Please design the badge on a toy transmitter's face that also shows its indicator light.

It sits in a shield-shaped recess with a flat floor. Taking that floor as z 0 and the badge's lower tip as y 0, its outline runs through (0, 0), (±7.3, 7) and (±9.8, 24), and the recess is 0.15 mm larger all round. The surrounding surface peaks at z 2.6 on the centreline and falls away at 7° to both sides. A 3.8 mm hole passes through the floor at y 12; the indicator is on a circuit board 20.4 mm below the floor.

The badge carries no load beyond handling, but thumbs pass over it. The brand wants a feathered pattern on it. We need 100,000 a year for indoor use.

Light has to cross some 20 mm from the board to the face, so the lens carries its own light pipe, 18 mm long. The pipe tapers from 3.6 to 3.0 mm, which clears the 3.8 mm hole and releases from the mould. It ends 2.4 mm above the board, where its 3.0 mm end catches about 28% of the light from a flat LED. A pipe of 9 mm would end 11.4 mm above the board and catch only about 2%.

Tinted SAN is clear, stiff and cheap to mould. The back is flat for gluing and forms the parting face. The gate is at the pipe's free end, where its mark stays out of sight inside the case.

The front is a shallow roof, 3.3 mm high at the ridge. It stands 0.7 mm above the surrounding ridge and falls to about 1.5 mm at the sides. Eight slanting grooves, 0.8 mm wide at the surface and about 0.3 mm deep, make the feather pattern; their sloped flanks let the cavity lift off. The front's rim stands up to 0.7 mm proud where thumbs pass, too much for a sharp edge, so it has a radius of 0.3 mm all round. The outline's corners are rounded by 0.8 mm, which leaves room for that radius to run round them.

CAD program (CadQuery, mm):

```python
"""Shield lens. z 0 is the recess's floor, as in the brief, but the badge's lower tip lies at y 95.
SPINE_RIDGE_Z and SHIELD_SEAT_Z count from a level 26 mm below that floor."""

import cadquery as cq

SPINE_RIDGE_Z = 28.6
SHIELD = [(0, 95), (7.3, 102), (9.8, 119)]
FEATHERS, FEATHER_LEAN = [(1.5, 116, 4.5), (2.9, 112.6, 11.5), (4.4, 109.4, 18.5), (5.6, 105.5, 13)], 21  # x, y and length of the shield's slanting grooves
SHIELD_SEAT_Z, LAMP_Y, LIGHT_PIPE_D, LIGHT_PIPE_L = 26, 107, 3.6, 18
SHIELD_CORNER_R, SHIELD_RIM_R = 0.8, 0.3  # thumbs pass over the rim; the corners leave room for its radius


def whole(half):
    """Both sides of an outline that is given for x >= 0."""
    return [*half, *[(-x, y) for x, y in reversed(half) if x]]


def make_shield():
    ridge = SPINE_RIDGE_Z - SHIELD_SEAT_Z + 0.7
    outline = cq.Sketch().polygon([*whole(SHIELD), SHIELD[0]]).vertices().fillet(SHIELD_CORNER_R)
    drafted = cq.Workplane("XY").placeSketch(outline).extrude(6, taper=3)
    shield = (
        cq.Workplane("XZ")  # one slope of the roof, run on past the ridge so that its rim is rounded in one go
        .polyline([(-10, 0), (10, 0), (10, 1.5), (-10, 2 * ridge - 1.5)])
        .close()
        .extrude(-125)
        .intersect(drafted)
        .faces(">Z")
        .edges()
        .fillet(SHIELD_RIM_R)
        .intersect(cq.Workplane("XY").box(20, 250, 20, centered=(False, True, True)))  # keeps the half that falls away from the ridge
    )
    shield = shield.mirror("YZ", union=True)

    slope = cq.Plane(origin=(0, 0, ridge + 0.05), xDir=(10, 0, 1.5 - ridge), normal=(ridge - 1.5, 0, 10))
    for x, y, length in FEATHERS:
        feather = (
            cq.Workplane(slope)
            .transformed(offset=(x, y, 0), rotate=(0, 0, -FEATHER_LEAN))
            .rect(0.9, length)
            .extrude(-0.35, taper=40)
        )
        shield = shield.cut(feather).cut(feather.mirror("YZ"))

    # light pipe, over the indicator
    light_pipe = cq.Solid.makeCone(
        LIGHT_PIPE_D / 2 - 0.3, LIGHT_PIPE_D / 2, LIGHT_PIPE_L, pnt=cq.Vector(0, LAMP_Y, -LIGHT_PIPE_L)
    )
    return shield.union(cq.Workplane(obj=light_pipe))


result = make_shield()
```
